Coins from an arcade machine's acceptor drop into this loose container, which staff lift out by hand, full, with up to 5 kg in it. Taking the middle of the control box's front face at floor level as datum, the coins (2 mm thick or more) fall from 8 mm left of the middle, 70 to 100 mm behind the face and 212 mm up, and the container may stand between 120 mm left and 58 mm right, 12 to 155 mm behind the face. It comes out forwards over a 38 mm sill, through a door opening 248 mm wide and 317 mm high; 500 are needed a year, for indoor use.

This is an open tray that nobody but staff sees, so I fold it from 1 mm galvanised sheet and skip the paint, which coins would chip anyway.

At 150 by 110 by 100 mm it stands under the outlet with margin on every side, and passes the opening easily when lifted over the sill. One cross-shaped blank gives the floor and four walls with four bends.

The corners stay open, which saves welding. The gap between neighbouring walls is about 1.7 mm measured across the corner, less than the thinnest coin.

A slot of 70 by 20 mm near the top of the front wall takes the fingers of one hand, and the same slot in the back wall those of the other. Their lower edges are 72 mm up, which leaves about 148 × 108 × 71 mm, or 1.1 litres, for coins below them.

The front slot alone wouldn't lift a full box level: the 5 kg sits about 55 mm behind it, a moment of 2.7 N m, which would tip the box back and spill the coins. The second hand reaches the back slot over the coins, and has 22 mm behind the wall for its fingertips. The fingers also bear on bare 1 mm sheet, so the slots, rims and corners are deburred and their edges rounded by about 0.3 mm. The upright inner edges at the corners are the exception and only lose their burr: rounded as well, they would widen the gap there from 1.7 to 1.95 mm, too close to a 2 mm coin. The model below leaves the rounding out.

CAD program (OpenSCAD, mm):

```openscad
/* Cash box. The origin is the middle of its underside, z points up, and the front wall is toward -y.
   In the machine this origin lies 22 mm left of the brief's datum and 78 mm behind it. */

$fn = 96;

panel_t = 1;
cash_box = [150, 110, 100];
eps = 0.01;

w = cash_box[0];
d = cash_box[1];
h = cash_box[2];
zone = 2 * panel_t + 0.2;

// A rectangle that stands on y = 0, with its lower corners rounded.
module round_bottom(width, height, r) {
    hull() {
        for (side = [-1, 1])
            translate([side * (width / 2 - r), r]) circle(r);
        translate([-width / 2, r]) square([width, height - r]);
    }
}

// The section of a strip bent into a U. The inside radius is one thickness.
module bent(width, height, t) {
    difference() {
        round_bottom(width, height, 2 * t);
        translate([0, t]) round_bottom(width - 2 * t, height, t);
    }
}

module slot(length, width) {
    hull()
        for (side = [-1, 1])
            translate([side * (length - width) / 2, 0]) circle(d = width);
}

difference() {
    union() {
        // floor with the front and back walls
        rotate([90, 0, 90])
            linear_extrude(height = w - 2 * zone, center = true)
                bent(d, h, panel_t);

        // floor with the side walls
        rotate([90, 0, 0])
            linear_extrude(height = d - 2 * zone, center = true)
                bent(w, h, panel_t);
    }

    // hand holds, front and back
    translate([0, 0, h - 18])
        rotate([90, 0, 0])
            linear_extrude(height = d + 2 * eps, center = true)
                slot(70, 20);

    // All edges are deburred and rounded by 0.3, which isn't drawn; the upright inner ones at the corners are only deburred
}
```
